We need one fastener for the sheet joints of a server rail kit: 28 a kit, 2.8 million a year. Each joins two zinc-plated steel sheets of 1.5 mm, for good, after plating.

On one side of some joints a thin ball cage runs 1 mm above the sheet. On the other side a sliding channel passes 0.2 mm away, so nothing may stand proud there. The sheet on that side can be countersunk.

The hardest-worked joint is the front bracket's, with four fasteners. When a server hits its out stop, each sees up to 550 N in shear. Holes are 3.1 mm.

At 2.8 million a year this is a cold-headed solid rivet in C10C wire, plated before setting. A 3 mm shank has 7.1 mm², so 550 N makes 78 MPa in shear, which soft heading steel bears.

The head is 5.5 mm across and only 0.7 mm high, leaving 0.3 mm under the cage. The tail has to vanish, so it is set into a 90° countersink: it spreads to 4.2 mm over the last 0.6 mm of the 3 mm grip and ends flush.

Before setting, the shank is straight and 3.44 mm long. Setting swells it from 3 mm to the 3.1 mm of the hole. The extra 0.44 mm holds just the volume that fills this gap and the countersink, so there is nothing to trim afterwards.

CAD program (FreeCAD, mm):

```python
"""Rivet."""

import FreeCAD as App
import Part
from FreeCAD import Vector

T = 1.5
RIVET = 3
RIVET_HEAD = 5.5
RIVET_HEAD_H = 0.7
SINK = 0.6
GRIP = 2 * T

profile = Part.makePolygon([
    Vector(0, 0, -GRIP),
    Vector(RIVET / 2 + SINK, 0, -GRIP),
    Vector(RIVET / 2, 0, SINK - GRIP),
    Vector(RIVET / 2, 0, 0),
    Vector(RIVET_HEAD / 2, 0, 0),
    Vector(RIVET_HEAD / 2, 0, RIVET_HEAD_H),
    Vector(0, 0, RIVET_HEAD_H),
    Vector(0, 0, -GRIP),
])

result = Part.Face(profile).revolve(Vector(0, 0, 0), Vector(0, 0, 1), 360)
Part.show(result)
```
